A short-circuit magnet in a breaker pole needs its iron path closed outside the coil. The coil is 12 mm across and 14 mm long, enamelled and live. Through it runs a plastic tube, 6.2 mm across at the top and slightly slimmer below.

In the tube a 4 mm plunger with a 2.4 mm bore in its face moves up towards a fixed core. The core's flange, 7 mm across, must rest on this part's upper face, 17 mm above its lower one. Flux has to enter near the plunger's lower end and return at that flange.

The coil's tails leave on one side, their nearest surface 5.2 mm from the tube's axis. The pole is 15 mm wide inside.

Keep at least 0.5 mm between this part and the coil. The air inside is dry but warm. We'll need 1,000,000 a year.

A U-shaped strip round the coil closes the path with two bends, and at a million a year it comes off a progressive tool. I choose DC01: soft low-carbon steel that carries flux well, bends easily and costs little. Zinc protects it.

The strip is 12 mm wide and 0.91 mm thick, a section of 10.9 mm2. The plunger's ring-shaped face has 8 mm2, so the back of the U isn't the narrowest iron. Inside, the legs stand 15.2 mm apart, which leaves over 0.5 mm at each end of the coil, and the back clears it by as much.

Both legs have a 6.25 mm hole for the tube. That's smaller than the 7 mm flange, so the core seats on steel all round. The legs end 4.4 mm from the axis, 0.8 mm short of the live tails, with 1.3 mm of metal left beyond the hole. The inside radius of 0.9 mm matches the thickness, and the holes lie 2.5 mm clear of the bends, so they stay round.

CAD program (CadQuery, mm):

```python
"""Yoke. The tube's axis stands at x = 0, y = COIL_Y, and z = 0 lies 36.6 mm below the lower face."""

import cadquery as cq

COIL_Y = -37
TUBE_D = 6.2
TUBE_Z = (35.6, 53.65)
YOKE_Y = (-44, -32.6)
YOKE_Z = (37.1, 53.2)
YOKE_T, YOKE_W, YOKE_R = 0.91, 12, 0.9


def block(grow, r):
    """A block around the strip's centre line, grown by an offset, with its two back edges rounded."""
    return (
        cq.Workplane("XY", origin=(0, YOKE_Y[0] - grow, YOKE_Z[0] - grow))
        .box(
            YOKE_W,
            YOKE_Y[1] - YOKE_Y[0] + grow,
            YOKE_Z[1] - YOKE_Z[0] + 2 * grow,
            centered=(True, False, False),
        )
        .edges("|X and <Y")
        .fillet(r)
    )


tube_hole = (
    cq.Workplane("XY", origin=(0, COIL_Y, TUBE_Z[0]))
    .circle((TUBE_D + 0.05) / 2)
    .extrude(TUBE_Z[1] + 1 - TUBE_Z[0])
)

yoke = (
    block(YOKE_T / 2, YOKE_R + YOKE_T)
    .cut(block(-YOKE_T / 2, YOKE_R))
    .cut(tube_hole)
)

result = yoke
```
